One side of a toy truck's mock V8: the block that guides four pistons and lets the child see them. Two go in each truck, 200,000 a year. Datum: the crank's axis at mid-length; z along the bores, y across.

1. Pistons: 5.8 mm diameter, at x = ±3.65 and ±10.95. Each spans z = 5.1 to 18.9 at its lowest and 13.9 to 27.7 at its highest. They should stand at least 5 mm proud at the top.
2. The crank and the rods' big ends sweep a radius of 7.2 mm.
3. End plates close both ends at x = ±16.9. Each has a 2.9 mm square hole with crush ribs, centred on y = 0, z = 14.6, at least 1.9 mm deep. The block hangs on these.
4. With the bank up in the V, a beam lies 7.07 mm from the bore plane at +y. With it swung 45° down to flat, a rod lies 7.0 mm away at -y.
5. With the bank flat, the truck's tyres start at z = 26.
6. The child swings the bank with up to 8 N.

To see the pistons in their bores I need a clear material that also takes handling, so this is polycarbonate. It is moulded along the bores, with four core pins.

The block runs from z = 11.0 to 21.9. That clears the crank's sweep and lets the pistons rise 5.8 mm above it. At both ends of the stroke at least 7.9 mm of each piston is still in its bore. The bores narrow from 6.34 mm at the foot to 6.1 at the top, which gives the core pins draft. The pistons never have less than 0.3 mm of play, so they add almost no friction.

At 7.3 mm pitch about 1 mm of wall is left between the bores, just above their lead-in. Pockets cored beside them keep the thick corners from sinking and clouding. The block is 14 mm wide at most, to clear the beam in the V and the rod when flat.

Flat, the block ends 4.1 mm short of the tyres, but its pistons reach past z = 26. At the two lowest of the truck's five ride heights they would strike the tyres, so a bank may lie flat only at the three highest.

A 2.8 mm square tenon, 1.8 mm long, stands on each end. Being square, it locates the end plate and stops it from turning.

The part in CadQuery (millimetres):

```python
"""Bank."""

import cadquery as cq

WALL = 1.2
DRAFT = 1.0
LEAD_IN = 0.3
BORE_PITCH = 7.3
BORE_D = 6.2
BORES = [(k - 1.5) * BORE_PITCH for k in range(4)]
BANK_HALF_L, BANK_HALF_W, BANK_FOOT, DECK, BANK_TOP = 16.9, 7.0, 11.0, 21.0, 21.8  # with the bank flat, its pistons clear the tyres only at the three highest of the truck's five ride heights
TENON_W, TENON_L, TENON_H, TENON_Z = 2.8, 1.8, 2.8, 13.2


def bar(points, start, end):
    """A (y, z) polygon extruded along x from start to end."""
    return cq.Workplane("YZ", origin=(start, 0, 0)).polyline(points).close().extrude(end - start)


def bank_end(inner):
    """The section of a bank's end flange and of its ribs, from the outer side to y = inner."""
    return [(-BANK_HALF_W, BANK_FOOT), (inner, BANK_FOOT), (inner - 0.15, BANK_TOP - 1.4), (inner - 1.1, BANK_TOP), (1.2 - BANK_HALF_W, BANK_TOP), (0.15 - BANK_HALF_W, BANK_TOP - 1.6)]


foot = cq.Workplane("XY", origin=(0, 0, BANK_FOOT))

# a flange at each end, and a rib to each bore on the inner side
flanges = (
    foot.pushPoints([(side * (BANK_HALF_L - 0.175), 0) for side in (1, -1)])
    .rect(2.35, 18)
    .extrude(BANK_TOP - BANK_FOOT, taper=DRAFT * 0.6)
)
ribs = (
    foot.pushPoints([(x, 6) for x in BORES])
    .rect(3.6, 6)
    .extrude(BANK_TOP - BANK_FOOT, taper=DRAFT * 0.6)
    .union(flanges)
    .intersect(bar(bank_end(BANK_HALF_W), -BANK_HALF_L, BANK_HALF_L))
)

bank = bar(
    [(-BANK_HALF_W, BANK_FOOT), (5.7, BANK_FOOT), (5.5, DECK), (-5.4, DECK), (0.13 - BANK_HALF_W, DECK - 1.9)],
    -BANK_HALF_L,
    BANK_HALF_L,
).union(ribs)

# on the outer side a tooth at each bore, and a notch beside each
for x in BORES:
    bank = bank.union(bar([(-3, DECK - 1), (-3, DECK + 0.4), (-5.6, DECK + 0.4), (-6.7, DECK - 1.6)], x - 1.4, x + 1.4))
for x in (k * BORE_PITCH for k in range(-2, 3)):
    bank = bank.cut(
        bar(
            [(-BANK_HALF_W, DECK - 5.2), (-6.1, DECK - 4.4), (-6.0, DECK + 1), (-BANK_HALF_W, DECK + 1)],
            max(x - 1.9, 1.5 - BANK_HALF_L),
            min(x + 1.9, BANK_HALF_L - 1.5),
        )
    )

for x in BORES:
    bank = bank.union(cq.Workplane("XY", origin=(x, 0, DECK)).circle((BORE_D + 1.9) / 2).extrude(BANK_TOP + 0.1 - DECK))
for x in BORES:
    bank = bank.cut(
        cq.Workplane("XZ", origin=(x, 0, 0))
        .polyline(
            [
                (0, BANK_FOOT),
                (BORE_D / 2 + 0.07 + LEAD_IN, BANK_FOOT),
                (BORE_D / 2 + 0.07, BANK_FOOT + 2 * LEAD_IN),
                (BORE_D / 2 - 0.05, BANK_TOP + 0.1),
                (0, BANK_TOP + 0.1),
            ]
        )
        .close()
        .revolve(360, (0, 0, 0), (0, 1, 0))
    )
bank = bank.intersect(foot.rect(2 * BANK_HALF_L, 18).extrude(BANK_TOP + 1 - BANK_FOOT, taper=DRAFT * 0.6))

# coring between the cylinders, and a tenon at each end
cores = [
    [(x - 2.1, side * 4.5), (x + 2.1, side * 4.5), (x + 0.5, side * 2.9), (x - 0.5, side * 2.9)]
    for x in (-BORE_PITCH, 0, BORE_PITCH)
    for side in (1, -1)
]
cores += [
    [(side * (BORES[-1] + u), way * v) for u, v in ((1.6, 4.5), (4.6, 4.5), (4.6, 2.4), (3.7, 2.4))]
    for side in (1, -1)
    for way in (1, -1)
]
for points in cores:
    bank = bank.cut(foot.polyline(points).close().extrude(DECK - WALL - BANK_FOOT, taper=DRAFT / 2))
for side in (1, -1):
    bank = bank.union(
        cq.Workplane("YZ", origin=(side * (BANK_HALF_L - 0.5), 0, TENON_Z + TENON_H / 2))
        .rect(TENON_W, TENON_H)
        .extrude(side * (TENON_L + 0.5))
    )

result = bank
```
